Pressing a button on a pool robot must lower this catch by 5 mm and free the spring-loaded lid. Measure from the axis of the button's guide hole, 10.7 mm wide at its lower end, with z = 0 at that end; the guide runs 55.5 mm up and narrows evenly to 9.5 mm. The lid's lug, 2.4 mm thick, hangs 56 mm ahead in line with the axis. Its tip is at z = 0.5, and up to z = 4.5 its front edge slopes by 19°, furthest forward at the top. The lug pulls forward with about 15 N, while a spring under the button lifts the catch with 7 N. The button's 6 mm boss, keyed by a flat 2.2 mm behind the axis, ends at z = 57 and takes an ST2.9 screw from below. A rib 2.1 mm thick and 10.4 mm long, centred 11.5 mm ahead of the axis, reaches down to z = -8 to stop it turning. Wet, chlorinated; 20,000 a year.

A catch that slides wet and unlubricated calls for acetal, moulded in one piece.

A hollow stem, 10.4 mm at its foot, fills the long guide, so the load out on the arm can hardly cock it. The arm is a 14 mm wide plate with two 2 mm flanges below. The lug also pushes down on its end, and the flanges stiffen it against that.

The hook stands 4.5 mm high, and its rear face slopes to match the lug. That wedge takes up play as the spring lifts it. The lug pushes it down with 15 x tan 19° = 5 N, less than the spring's 7 N even without friction. Pressed by 5 mm, the hook's top lies 1 mm below the lug's tip.

A 2.5 mm slot in the plate runs on the rib with 0.2 mm each side. The top of the stem has a socket with a flat for the button's boss; the screw's head sits deep inside the stem. A hollow under the hook keeps its walls even.

CAD program (build123d, mm):

```python
"""Lid catch. Hooks the lid's lug."""

import math
from build123d import *

DRAFT = 0.6
FAR = 300  # reach of a cutting body
SMALL_BOSS = 6.5
SMALL_CLEAR = 3.2
BUTTON_AT = (96, 120)
LUG_FRONT = 64
TAIL_TIP = 172
HOOK_H = 4
WEDGE = 1.4
WELL_Z = 227
CATCH_Z = TAIL_TIP - 0.5
STEM_D = 10.4
STEM_TOP = 3
GUIDE_Y, GUIDE_L = -11.5, 11.5  # the rib that keeps the catch in line
SIDES = (1, -1)  # left, right
CUT = Mode.SUBTRACT


def lean(length, degrees=DRAFT):
    return length * math.tan(math.radians(degrees))


def block(x0, x1, y0, y1, z0, z1):
    return Solid.make_box(abs(x1 - x0), abs(y1 - y0), abs(z1 - z0), Plane((min(x0, x1), min(y0, y1), min(z0, z1))))


def post(d, z0, z1, at=(0, 0), draft=DRAFT):
    """A round body, d across at z0, that narrows toward z1 (a negative draft widens it)."""
    plane, h = Plane((*at, z0), x_dir=(1, 0, 0), z_dir=(0, 0, z1 - z0)), abs(z1 - z0)
    return Solid.make_cone(d / 2, d / 2 - lean(h, draft), h, plane) if draft else Solid.make_cylinder(d / 2, h, plane)


def hole(d, z0, z1, at=(0, 0)):
    return post(d, z0, z1, at, 0)


def outline(points, radius=0):
    face = Face(Wire.make_polygon([(x, y, 0) for x, y in points]))
    return face.fillet_2d(radius, face.vertices()) if radius else face


def oblong(length, width, radius, at=(0, 0)):
    return outline([(at[0] + s * length / 2, at[1] + t * width / 2) for s, t in ((1, 1), (-1, 1), (-1, -1), (1, -1))], radius)


def prism(face, z0, z1):
    return Solid.extrude(Pos(0, 0, z0) * face, (0, 0, z1 - z0))


def between(low, z0, high, z1):
    """A ruled body from one outline to another."""
    return Solid.make_loft([Pos(0, 0, z0) * low.outer_wire(), Pos(0, 0, z1) * high.outer_wire()], ruled=True)


def pad(length, width, radius, z0, z1, at=(0, 0), draft=DRAFT):
    """A rounded block, length x width at z0, that narrows toward z1 (a negative draft widens it)."""
    less = lean(abs(z1 - z0), draft)
    return between(oblong(length, width, radius, at), z0, oblong(length - 2 * less, width - 2 * less, radius and max(radius - less, 0.3), at), z1)


def along_x(shape):
    """Lays a body drawn with (x, y, z) = (y, z, x) of the robot."""
    return Plane.YZ.location * shape


hook, stem, top = LUG_FRONT - 0.05 - BUTTON_AT[1], WELL_Z + STEM_TOP - CATCH_Z, TAIL_TIP + HOOK_H - CATCH_Z
with BuildPart() as catch:
    add([pad(14, 17 - hook, 3, 0, -2.6, (0, hook / 2 - 2.5), 1), post(STEM_D, 0, stem)])
    add([pad(2, -hook + 6, 0, -2, -10, (s * 5.8, hook / 2 - 3), 1) for s in SIDES])
    add(along_x(prism(outline([(hook + WEDGE * top / HOOK_H, 0), (hook, top), (hook - 1.2, top), (hook - 9, 0)]), -4.5, 4.5)))
    add(along_x(prism(outline([(hook - 1.4, -2.6), (hook - 1.6, top - 2.3), (hook - 7.8, -1.4), (hook - 7.9, -2.6)]), -3, 3)) & pad(5, FAR, 0, -2.6, top, draft=1), mode=CUT)
    add(prism(oblong(2.5, GUIDE_L, 0, (0, GUIDE_Y)), -2.6, 0), mode=CUT)
    add([post(STEM_D - 3.2, -2.6, stem - 3.5), hole(SMALL_CLEAR, 0, stem), hole(SMALL_BOSS - 0.35, stem - 1.5, stem) - block(-5, 5, 2.25, 5, 0, FAR)], mode=CUT)

result = catch.part
```
